This cover closes the front half of a cart's left side, over a battery and a drive wheel. It comes off whenever the battery is pulled out. Lengths run forward from the cart's middle, heights from the floor.

- Seats, all in one upright plane, with M8 threads: at 20, 1,010 and 1,050 mm, heights 293 and 463; at 1,600, height 463; at 2,500, heights 225 and 455. Welding may shift them a millimetre.
- The rear neighbour's edge is at −1 mm. The corner post's face runs from 2,450 to 2,715 mm, and from height 198 up to the rail.
- The frame's rail passes above at height 498.
- A bearing cap, at 1,695 to 1,905 mm and up to height 305, comes within 17 mm behind the seats; its bolt heads, at heights 135 and 265, within 8 mm.
- Battery at 175 to 895 mm, wheel at 1,600 to 2,000 mm; both need air.

Keep 150 mm clear of the floor. 60 a year.

One person should be able to lift this cover off, so it is a single sheet of 2.5 mm DC01, about 15 kg, laser cut, folded and powder coated. It runs from 1 to 2,530 mm, which leaves a 2 mm joint to its neighbour and laps the corner post by 80 mm. It stands from 190 to 495 mm high, 3 mm under the rail.

A long flat sheet would flap along its free lower edge, so that edge is folded inward. The lip is 15 mm deep over the outside and reaches 12.5 mm behind the seats, so it passes the bearing cap with 4.5 mm to spare.

The nine bolt holes are 11 mm for M8, which gives 1.5 mm each way for the frame's scatter. Two groups of three slots, 180 × 20 mm, sit in front of battery and wheel and open about 210 cm² for air.

The part in CadQuery (millimetres):

```python
"""Left front cover, lying on its outer face: x runs forward from the cart's middle, y is the height from the floor, z points into the cart."""

import math
import cadquery as cq

HEIGHT = 700
DECK_T = 12
UNDER = HEIGHT - DECK_T
RAIL_H = 190
RAIL_LOW = UNDER - RAIL_H
CLEAR = {4: 4.5, 6: 6.6, 8: 9, 10: 11, 12: 13.5, 16: 17.5, 20: 22}  # clearance holes, ISO 273 medium
POST_BOLT_X = 2500
POST_BOLT_Z = (455, 225)
HANGER_L = 240
HANGER_GAUGE = 20
HANGER_PITCH = 170
HANGER_MID = RAIL_LOW - HANGER_L / 2
COVER_T, COVER_R, COVER_TOP, COVER_END = 2.5, 2.5, 495, 2530
COVER_LIP = 15  # folded in along the lower edge
SIDE_COVER_H = 305
SLOT_W, SLOT_PITCH, SLOTS = 20, 50, 3
SIDE_SLOT_L = 180
SIDE_SLOT_Z = 335
BOX_X = -115
BOX_W = 480
GAP = 90
BOX_LEFT, BOX_RIGHT = BOX_X - BOX_W / 2, BOX_X + BOX_W / 2
LEFT_SLOTS, LEFT_HANGER = (520, 1770), 1030
TAB_X = 1600
SIDE_COVERS = {  # side, from, to, middles of the slots, hangers as (heel, the way the drilled leg points)
    "Right rear cover": (-1, -COVER_END, BOX_LEFT - 2, (-2010, -950), [(-1550, -1), (-1550, 1), (-510, -1)]),
    "Right front cover": (-1, BOX_RIGHT + GAP, COVER_END, (835, 2040), [(350, 1), (1470, -1), (1470, 1)]),
    "Left rear cover": (1, -COVER_END, -1, [-x for x in LEFT_SLOTS], [(-LEFT_HANGER, -1), (-LEFT_HANGER, 1), (0, -1)]),
    "Left front cover": (1, 1, COVER_END, LEFT_SLOTS, [(0, 1), (LEFT_HANGER, -1), (LEFT_HANGER, 1)]),
}


def folded(plane, low, top, lip, t, r):
    """Section of folded sheet, with the lip at its low end."""
    return (
        plane.moveTo(low, lip)
        .lineTo(low, r + t)
        .tangentArcPoint((low + r + t, 0), relative=False)
        .lineTo(top, 0)
        .lineTo(top, t)
        .lineTo(low + r + t, t)
        .tangentArcPoint((low + t, r + t), relative=False)
        .lineTo(low + t, lip)
        .close()
    )


TAB_BOLT_Z = HANGER_MID + HANGER_PITCH / 2


def side_cover_bolts(name):
    """(length, height) of a side cover's bolts: two in the corner post, two in each hanger (an angle behind the cover), and on the left one in a tab."""
    side, start, end, _, hangers = SIDE_COVERS[name]
    bolts = [(math.copysign(POST_BOLT_X, start + end), z) for z in POST_BOLT_Z]
    bolts += [(x + way * HANGER_GAUGE, HANGER_MID + v * HANGER_PITCH / 2) for x, way in hangers for v in (-1, 1)]
    if side > 0:
        bolts.append((math.copysign(TAB_X, start + end), TAB_BOLT_Z))
    return bolts


name = "Left front cover"

side, start, end, slots, _ = SIDE_COVERS[name]
slot_points = [(side * x, SIDE_SLOT_Z + (i - (SLOTS - 1) / 2) * SLOT_PITCH) for x in slots for i in range(SLOTS)]
bolt_points = [(side * x, z) for x, z in side_cover_bolts(name)]

cover = folded(
    cq.Workplane("YZ").workplane(offset=min(side * start, side * end)),
    COVER_TOP - SIDE_COVER_H, COVER_TOP, COVER_LIP, COVER_T, COVER_R,
).extrude(end - start)

slot_cutter = cq.Workplane("XY").pushPoints(slot_points).slot2D(SIDE_SLOT_L, SLOT_W).extrude(COVER_T)
bolt_cutter = (
    cq.Workplane("XY")
    .pushPoints(bolt_points)
    .circle(CLEAR[10] / 2)  # a size over, for the scatter of the welded frame
    .extrude(COVER_T)
)

result = cover.cut(slot_cutter).cut(bolt_cutter)
```
